- Sliding tray that carries a drone's two battery packs; drawn out rearward by hand. 30 a year.
- Datum: module centre, y aft.
- Rails: grooves 2.5 mm high, open at x = ±96 and closed at ±102, from y = -125 to 125.
- Front stop: a wall at y = -143.8.
- Packs: 92 × 212 × 68 mm, 2.75 kg each, centred at x = ±48.1, front faces at y = -121. They plug in forward and must come off their plugs with the tray.
- Two 25 mm straps go round both packs.
- Lock bar: behind the packs, on M3 threads at (±45, 96). Two 8 mm plunger bodies reach 5 mm below it at (±60, 109).
- Load: 108 N in a hard landing.
- Salt air.

A flat sheet is enough, since the packs are stiff boxes and the rails hold both long edges. It is laser-cut 2 mm 6061, anodised, which leaves 0.5 mm of play in the grooves. At 203.4 mm wide, each edge sits 5.7 mm deep. The front corners taper to find the rails.

In a hard landing the sheet bends between the rails. Across the windows under a pack the stress is about 29 MPa.

A 30 mm wide tongue meets the front wall, so the tray stops there and not on the plugs. Small holes take pressed-in standoffs: four ahead of the packs, which pull them off their plugs, and two between the packs, against which the straps draw them.

The strap slots start just outside the packs, so the straps clear the rails. Holes of 9 mm pass the plunger bodies. The rear end narrows to a handle with a 66 × 22 mm finger opening.

CAD program (CadQuery, mm):

```python
"""Battery tray."""

import cadquery as cq


def both_sides(points):
    return [(side * x, *rest) for side in (1, -1) for x, *rest in points]


THIN_SHEET = 1.2
PANEL_Y = 145
PACK = (92, 212, 68)
PACK_Y = -121
DIVIDERS = [(0, -100), (0, 70)]
STANDOFF_D = 4.2
PACK_X = (PACK[0] + STANDOFF_D) / 2
TRAY_T = 2
TRAY_X = 101.7
TRAY_NOSE = -130
TRAY_END = 123
STRAPS = (-70, 40)
STRAP_W = 25
TRAY_STOP = (15, THIN_SHEET - PANEL_Y)  # half width and tip of the tongue that meets the bulkhead
PACK_STOPS = both_sides([(x, PACK_Y - 2.6) for x in (20, 75)])
LOCK_PINS = both_sides([(60, 109)])
LOCK_SCREWS = both_sides([(45, 96)])
CLEAR = {2.5: 2.9, 3: 3.4, 4: 4.5, 5: 5.5}
CLINCH_HOLE = {2.5: STANDOFF_D, 3: STANDOFF_D, 4: 5.4, 5: 6.4}


def windows(width, height, at, r=8):
    return (
        cq.Workplane("XY")
        .pushPoints(at)
        .rect(width, height)
        .extrude(TRAY_T)
        .edges("|Z")
        .fillet(r)
    )


def mirrored(points):
    """A port half outline, closed by its starboard half."""
    return [*points, *[(-x, y) for x, y in points[::-1]]]


PACKS_X = PACK_X + PACK[0] / 2


def make_battery_tray():
    outline = mirrored([
        TRAY_STOP,
        (TRAY_STOP[0], TRAY_NOSE),
        (TRAY_X - 3, TRAY_NOSE),
        (TRAY_X, TRAY_NOSE + 12),
        (TRAY_X, TRAY_END),
        (50, TRAY_END),
        (42, TRAY_END + 38),
    ])
    return (
        cq.Workplane("XY")
        .polyline(outline)
        .close()
        .extrude(TRAY_T)
        .edges("|Z")
        .fillet(3)
        .pushPoints(LOCK_SCREWS)
        .circle(CLEAR[3] / 2)
        .cutBlind(TRAY_T)
        .pushPoints(PACK_STOPS + DIVIDERS)
        .circle(CLINCH_HOLE[3] / 2)
        .cutBlind(TRAY_T)
        .pushPoints(LOCK_PINS)
        .circle(9 / 2)
        .cutBlind(TRAY_T)
        .cut(windows(3, STRAP_W + 2, both_sides([(PACKS_X + 1.5, y) for y in STRAPS]), 1))
        .cut(windows(66, 76, both_sides([(PACK_X, sum(STRAPS) / 2)])))
        .cut(windows(66, 24, both_sides([(PACK_X, STRAPS[0] - 29), (PACK_X, STRAPS[1] + 29)])))
        .cut(windows(66, 22, [(0, TRAY_END + 17)]))  # finger pull
    )


result = make_battery_tray()
```
